Turns at up to 7,300 rpm with frequent starts and stops, so inertia counts.
- Job: the oval core of a wave generator, which bends a thin ball bearing.
- Datum: front face, z = 0, z toward the motor; y upright.
- Bearing: bore 30 when round, 6.5 wide, from z = 0. It is to be sprung 0.2 outward along y and 0.2 inward across, and stopped at its rear.
- A shaft's nose, Ø7.6, passes through. The gear teeth centre this part, so it needs 0.2 free all round.
- Drive: a disc Ø15 with a groove 10 wide and 1.8 deep along y; groove floor at z = 9.5. Play 0.010 to 0.020 after pairing.
- Torque 0.43 N m at peak.
- A retaining disc, Ø32, runs at the front with 0.2 end play.
- In grease; 500 a year.

The oval has to be true to the bore and hold a steel bearing ring, so the cam is 42CrMo4: bored on a holding stub, then milled oval about that bore. The stub becomes the driving tongue.

- The half axes are 15.205 and 14.805, which spring the bearing by 0.2 and add 0.01 of press on the diameter. A lip 32 mm across and 1 thick stops the bearing at z = 6.5.
- The bore is 8.0, free by 0.2 round the nose.
- The tongue is 9.985 wide and 2 high. It stands 0.2 proud of the groove's depth, so it bears on the groove's floor and not on the disc's rim.
- For low inertia, a groove 8 wide and 5.5 deep leaves a 2 mm web, drilled with ten 4.5 mm holes.
- The 9.5 mm length over the tongue is held to ±0.05, because it sets the end play.

The model, in CadQuery:

```python
"""Cam."""

import cadquery as cq

EDGE = 0.3
SEAT_R = 0.25  # inside corner where the stub meets the lip
PRESS = 0.01  # interference of the bearing's ring on the oval, on the mean diameter
WAVE = 0.2  # the cam springs the bearing out by this on its long axis, and in by as much on the short one
CAM_D, CAM_BORE, CAM_LIP_D, CAM_LIP_T = 30, 8, 32, 1
FLEX_BEARING_W = 6.5
CAM_W = FLEX_BEARING_W + CAM_LIP_T
CAM_GROOVE_R, CAM_GROOVE_W, CAM_GROOVE_DEPTH = 9.5, 8, 5.5  # leaves a drilled web, for low inertia
CAM_HOLES_D, CAM_HOLE_COUNT, CAM_HOLE_D = 21, 10, 4.5
OLDHAM_D = 15
OLDHAM_GROOVE_W = 10
OLDHAM_PLAY = 0.015  # cam, disc and input shaft are gauged and paired to this +-0.005 at each tongue; it is the gearhead's only backlash
TONGUE_W, TONGUE_H = OLDHAM_GROOVE_W - OLDHAM_PLAY, 2


def oval(mean_d, z=0):
    """The wave's outline, long axis along y."""
    return cq.Workplane("XY", origin=(0, 0, z)).ellipse(mean_d / 2 - WAVE, mean_d / 2 + WAVE)


def flats(z):
    """What is milled off both sides of an Oldham hub, to leave a tongue that runs along y."""
    plane = cq.Workplane("XY", origin=(0, 0, z))
    tongue = plane.rect(TONGUE_W, 2 * OLDHAM_D).extrude(TONGUE_H)
    return plane.rect(OLDHAM_D + 1, OLDHAM_D + 1).extrude(TONGUE_H).cut(tongue)


cam = (
    oval(CAM_D + PRESS)
    .extrude(FLEX_BEARING_W)
    .faces(">Z").workplane()
    .circle(CAM_LIP_D / 2).extrude(CAM_LIP_T)
    .faces(">Z").workplane()
    .circle(OLDHAM_D / 2).extrude(TONGUE_H)
)
cam = (
    cam.edges("%CIRCLE").edges(cq.selectors.RadiusNthSelector(0)).edges("<Z")
    .fillet(SEAT_R)
    .faces(">Z").workplane()
    .hole(CAM_BORE)
    .faces("<Z or >Z").edges()
    .chamfer(EDGE)
)

groove = (
    cq.Workplane("XY")
    .circle(CAM_GROOVE_R + CAM_GROOVE_W / 2)
    .circle(CAM_GROOVE_R - CAM_GROOVE_W / 2)
    .extrude(CAM_GROOVE_DEPTH)
)
cam = (
    cam.cut(groove)
    .faces(">Z").workplane()
    .polarArray(CAM_HOLES_D / 2, 0, 360, CAM_HOLE_COUNT)
    .hole(CAM_HOLE_D)
    .cut(flats(CAM_W))
)

result = cam
```
